In a three-pole switch unit, 30 A passes from each plug-in contact (the stab) to a switch jaw. Design the conductor between them. Each unit needs three, or 9,000 a year.

Lengths are from the jaw's axis. The jaw's foot lies under the conductor and is riveted on by a bush with a 5.5 mm shank. The stab hangs under it at 65.5 mm, on two 3 mm rivets spaced 9 mm apart lengthwise.

The conductor lies in insulating grooves at least 12.4 mm wide, with 2.9 mm of height, from 8.7 mm behind the jaw's axis to 81.7 mm ahead. At the stab the groove's floor has an opening 22 mm long.

Plugging in pushes the stab up with about 54 N. Unplugging drags it down with about 15 N, which must not bear on the jaw's joint. The conductor is enclosed, so it should add little heat.

Enclosed between mouldings, the strap has little air to cool it, so it is copper. Over the 65.5 mm between contacts it loses only 30² × 0.038 mΩ = 0.03 W.

The section is 12 x 2.5 mm. At the 5.6 mm hole for the jaw's bush 16 mm² remains, which is 1.9 A/mm². The two 3.1 mm rivet holes take less away.

The strap runs 16 mm past the stab's centre. It therefore bridges the 22 mm opening and rests about 5 mm on the far edge. When the unit is pulled off the duct, both edges carry the stab's drag; a strap that stopped over the opening would lever on the jaw's joint instead.

It stays flat, 89 mm long with plain holes, so a progressive die pierces and blanks it without bending. Tin plating protects the riveted faces.

CAD program (build123d, mm):

```python
"""Line strap."""

from build123d import *

STAB_X = 286
BAR_W = 12
BAR_T = 2.5
BAR_END = 7.5
BUSH_HOLE = 5.6
LINE_JAW_X = 220.5
STRAP_END, RIVET_PITCH, RIVET_HOLE = STAB_X + 16, 9, 3.1
STAB_RIVET_XS = (STAB_X - RIVET_PITCH / 2, STAB_X + RIVET_PITCH / 2)
RIGHT = (Align.MIN, Align.CENTER)
start = -BAR_END
end = STRAP_END - LINE_JAW_X
holes = [(0, BUSH_HOLE)] + [(x - LINE_JAW_X, RIVET_HOLE) for x in STAB_RIVET_XS]
pad = 0

with BuildPart() as flat:
    with BuildSketch():
        with Locations((start, 0)):
            RectangleRounded(end - start, BAR_W, 1.5, align=RIGHT)
        if pad:
            Circle(pad)
    extrude(amount=BAR_T)
    for x, d in holes:
        with Locations((x, 0)):
            Hole(d / 2)

result = flat.part
```
